Timber framing must never come closer than 136 mm to the 45° rear corners of our fireplace casing. Please design the piece that guarantees it.

It is fixed to the outside of a flat, vertical sheet-steel wall, 207 mm wide, which has two pilot holes for 3.5 mm screws, 80 mm apart on a vertical line. Take the wall's outer face as the datum: the piece must reach 136 mm out from it. It carries no weight, but must keep its shape when a stud is pushed against it during building. The wall may reach 165 °C, and as little of that heat as possible should travel to the timber. Air must be able to rise past it. The installer fits it on site with a screwdriver. Four go on each unit, so 6,000 a year.

A strip folded to a vee is the simplest shape that stands 136 mm off a wall and resists a push: its two legs work as a triangle. It touches the timber only along a ridge. I use galvanised steel, 1 mm thick and 64 mm wide, laser-cut and folded.

The feet turn outwards, 100 mm over both, with 4 mm holes on the 80 mm pitch. They stay in the open, where a screwdriver reaches them. Their corners are chamfered by 6 mm.

A 32 mm round window in each leg halves the metal that can lead heat to the ridge. Slots of 32 mm along the ridge and the foot folds leave half the width to bend.

A narrow vee would trap the brake's punch. Each leg therefore has a slight kink just behind the ridge, which opens the nose to 45°. The feet and kinks are folded first, and the ridge last.

The part in CadQuery (millimetres):

```python
"""Corner spacer, drawn lying down: the wall's outer face is z = 0, z points away from the wall, and x runs up it."""

from math import atan2, cos, degrees, radians, sin, tan
import cadquery as cq

SHEET = 1
VEE_W = 64
VEE_BASE = 62
VEE_FEET = 100
VEE_SCREWS = 80
VEE_CHAMFER = 6
VEE_WINDOW = 32
FOLD_SLOT = 32
NOSE_ANGLE = 45
CORNER_NOSE = 6
CORNER_REACH = 136
SMALL_CLEAR = 4
UP = cq.Vector(0, 0, 1)
AHEAD = cq.Vector(0, -1, 0)


def inset(corners, by):
    """A polyline moved to its left."""
    left = [UP.cross(b - a).normalized() for a, b in zip(corners, corners[1:])]
    left = [left[0], *left, left[-1]]
    return [c + (a + b) * (by / (1 + a.dot(b))) for c, a, b in zip(corners, left, left[1:])]


def round_folds(body, corners, radius):
    """Round the edges that run across the sheet at the given section corners."""
    edges = [body.edges(cq.selectors.NearestToPointSelector((p.x, 0, p.y))).val() for p in corners]
    return body.newObject(edges).fillet(radius)


reach = CORNER_REACH
nose = CORNER_NOSE
below_tip = 25

# The inside of the vee's right leg, from its foot up to the apex
half = radians(NOSE_ANGLE / 2)
foot = cq.Vector(VEE_BASE / 2, 0)
apex = cq.Vector(0, reach - 2 * SHEET + SHEET / sin(half))
kink = apex + cq.Vector(tan(half), -1) * nose
down = (foot - kink).normalized()
fold = degrees(atan2(-down.y, down.x))

# A strip folded to a vee on two feet
right = [apex, kink, foot, cq.Vector(VEE_FEET / 2, 0)]
inside = [cq.Vector(-p.x, p.y) for p in right[:0:-1]] + right
outside = inset(inside, SHEET)
part = (
    cq.Workplane("XZ")
    .polyline(inside + outside[::-1])
    .close()
    .extrude(VEE_W / 2, both=True)
)
part = round_folds(part, [outside[1], *inside[2:5], outside[5]], SHEET)
part = round_folds(part, [inside[1], *outside[2:5], inside[5]], 2 * SHEET)
part = part.edges("|Z").chamfer(VEE_CHAMFER)

# Slots along its folds
ridge_slot = (
    cq.Workplane("XZ")
    .polyline([(0, reach - 2 * SHEET), (5, reach + SHEET), (-5, reach + SHEET)])
    .close()
    .extrude(FOLD_SLOT / 2, both=True)
)
bend = cq.Vector(VEE_BASE / 2 + 2 * SHEET * tan(radians(fold / 2)), 2 * SHEET)
rim = [
    bend + cq.Vector(cos(radians(a)), sin(radians(a))) * (3 * SHEET)
    for a in (270 - fold, 270)
]
foot_slot = (
    cq.Workplane("XZ")
    .polyline([bend, *rim])
    .close()
    .extrude(FOLD_SLOT / 2, both=True)
)
part = part.cut(ridge_slot).cut(foot_slot).cut(foot_slot.mirror("YZ"))

# Foot screws
screws = (
    cq.Workplane("XY")
    .rarray(VEE_SCREWS, 1, 2, 1)
    .circle(SMALL_CLEAR / 2)
    .extrude(2 * SHEET, both=True)
)
part = part.cut(screws)

# A window in each leg
centre = kink + down * (kink.y - reach + below_tip)
leg = cq.Plane(origin=(centre.x, 0, centre.y), xDir=AHEAD, normal=(-down.y, 0, down.x))
window = cq.Workplane(leg).circle(VEE_WINDOW / 2).extrude(2 * SHEET, both=True)
part = part.cut(window).cut(window.mirror("YZ"))

result = part
```
